- Carries the turning of a gearbox across a toy robot's chest to its rifle arm.
- Positions run along the shaft from the gearbox's seam; the arm lies on the minus side.
- A clutch plate sits from 5.5 to 16.5 mm and a limit cam from -22.4 to -13 mm. The arm's socket runs from -67 mm to its floor at -75 mm.
- All three turn with the shaft, slide on endways, and must fit in one angular position only. Their bores will be made to suit, but the plate's sleeve is only 8 mm outside, so keep within 6 mm across.
- A spring pushes cam and plate apart with 33 N. The shaft has to hold them, so that the plastic case carries none of it.
- The clutch limits the torque to 0.4 N m.
- Indoor use, greased in the gearbox; 50,000 a year.

Three plastic parts must turn with a shaft no more than 6 mm across, and a hexagon drives them anywhere along its length without keys or pins. Drawn C45 bar, 5 mm across flats and 5.8 over the corners, arrives with the section finished. I saw it to 93.8 mm, which ends 0.2 mm short of the socket's floor.

A plain hexagon would go on six ways. One corner is milled back to 2.2 mm from the axis, so cam and arm have one position each.

Two grooves, 4 mm in diameter and 0.75 mm wide, take clips whose inner faces stand 38.9 mm apart. The spring's 33 N closes through them inside the shaft. The groove on the arm's side is the weakest section: 400 N mm / 12.6 mm³ = 32 MPa in torsion, which is little for this steel. The ends are chamfered to 4.6 mm to find the bores, and the shaft is nickel plated.

The model, in FreeCAD:

```python
"""Shoulder shaft."""

import math

import FreeCAD as App
import Part
from FreeCAD import Vector

ARM_X = 102


def box(u0, u1, v0, v1, w0, w1):
    return Part.makeBox(u1 - u0, v1 - v0, w1 - w0, Vector(u0, v0, w0))


def turned(profile):
    """A profile of (radius, w) turned about Z, the shaft's axis."""
    points = [Vector(0, 0, profile[0][1]), *(Vector(r, 0, w) for r, w in profile), Vector(0, 0, profile[-1][1])]
    face = Part.Face(Part.makePolygon(points + points[:1]))
    return face.revolve(Vector(0, 0, 0), Vector(0, 0, 1), 360)


GEARBOX_X = -9
SOCKET_W = 16
CLIP_FACES = (-22.4, 16.5)
GROOVE_D = 4
GROOVE_WIDE = 0.75
SHAFT_FLATS, SHAFT_W, SHAFT_TIP = 5, (SOCKET_W + 2.2 - ARM_X - GEARBOX_X, 19), 4.6  # its ends are chamfered to that diameter
SHAFT_KEY = 2.2  # one corner is milled back to this, so that limit cam and arm go on in one position only
GROOVES = [(CLIP_FACES[0] - GROOVE_WIDE, CLIP_FACES[0]), (CLIP_FACES[1], CLIP_FACES[1] + GROOVE_WIDE)]

corner = SHAFT_FLATS / 2 / math.cos(math.radians(30))
hexagon = [
    Vector(corner * math.cos(math.radians(60 * i)), corner * math.sin(math.radians(60 * i)), SHAFT_W[0])
    for i in range(6)
]
shaft = Part.Face(Part.makePolygon(hexagon + hexagon[:1])).extrude(Vector(0, 0, SHAFT_W[1] - SHAFT_W[0]))
tip, r = SHAFT_TIP / 2, SHAFT_FLATS / 2 + 0.6
shaft = shaft.cut(box(SHAFT_KEY, r + 1, -r, r, SHAFT_W[0] - 1, SHAFT_W[1] + 1))
grooves = [p for a, b in GROOVES for p in ((r, a), (GROOVE_D / 2, a), (GROOVE_D / 2, b), (r, b))]
shaft = shaft.common(turned([(tip, SHAFT_W[0]), (r, SHAFT_W[0] + r - tip), *grooves, (r, SHAFT_W[1] - r + tip), (tip, SHAFT_W[1])]))

result = shaft.removeSplitter()
Part.show(result)
```
